Pallets enter a laser welding cabin through its left side. This part closes that side in front of and above the entry. Take the cabin's front face and the deck as datums, in mm.

- The entry runs from 278 to 1,440 behind the front and is 505 high.
- The cabin is 1,680 high, with its front top edge bevelled 40 x 40.
- Steel posts stand along the front edge, just before the entry, and at 1,440 to 1,480. Steel bars run over the entry and at a height of 1,095.
- A second sheet covers the rest of the side; the two must join on the last post.
- The laser cutter takes blanks up to 1,500 wide.
- It must stop scattered infrared laser light.
- 20 a year.

The whole side is too large for a 1,500 mm blank, so it needs a seam. The seam goes at 1,460 mm, the middle of the last post, where both sheets have 20 mm of steel behind them. The weld is then backed, light-tight, and can be ground flush.

This sheet is 1,460 x 1,680 mm with the entry cut out of its lower rear corner. That leaves an L: a 278 mm strip in front of the entry and a full-width field above it. Making it in one piece avoids another seam at the entry's corner.

DC01 of 1.5 mm stops the light and weighs about 22 kg here. It stays flat, since the posts and bars behind it give the stiffness. The front top corner is cut at 45° to follow the bevel.

It is welded to the frame and powder coated.

The part in CadQuery (millimetres):

```python
"""Left wall: y runs back from the cabin's front face, z up from the floor, with the deck at 680."""

import cadquery as cq

DECK_Z = 680
SKIN = 1.5
LINE_FRONT = 280
ROOF_Z = 2360
CHAMFER = 40
BAR = 40
TUNNEL_Y = (LINE_FRONT - 2, 1440)
TUNNEL_TOP = 1185
WALL_SEAM = TUNNEL_Y[1] + BAR / 2  # welded and ground flush, for the laser's table


def tunnel_wall():
    return (
        cq.Workplane("YZ")
        .workplane(offset=-SKIN / 2)
        .polyline([
            (0, DECK_Z),
            (TUNNEL_Y[0], DECK_Z),
            (TUNNEL_Y[0], TUNNEL_TOP),
            (WALL_SEAM, TUNNEL_TOP),
            (WALL_SEAM, ROOF_Z),
            (CHAMFER, ROOF_Z),
            (0, ROOF_Z - CHAMFER),
        ])
        .close()
        .extrude(SKIN)
    )


result = tunnel_wall()
```
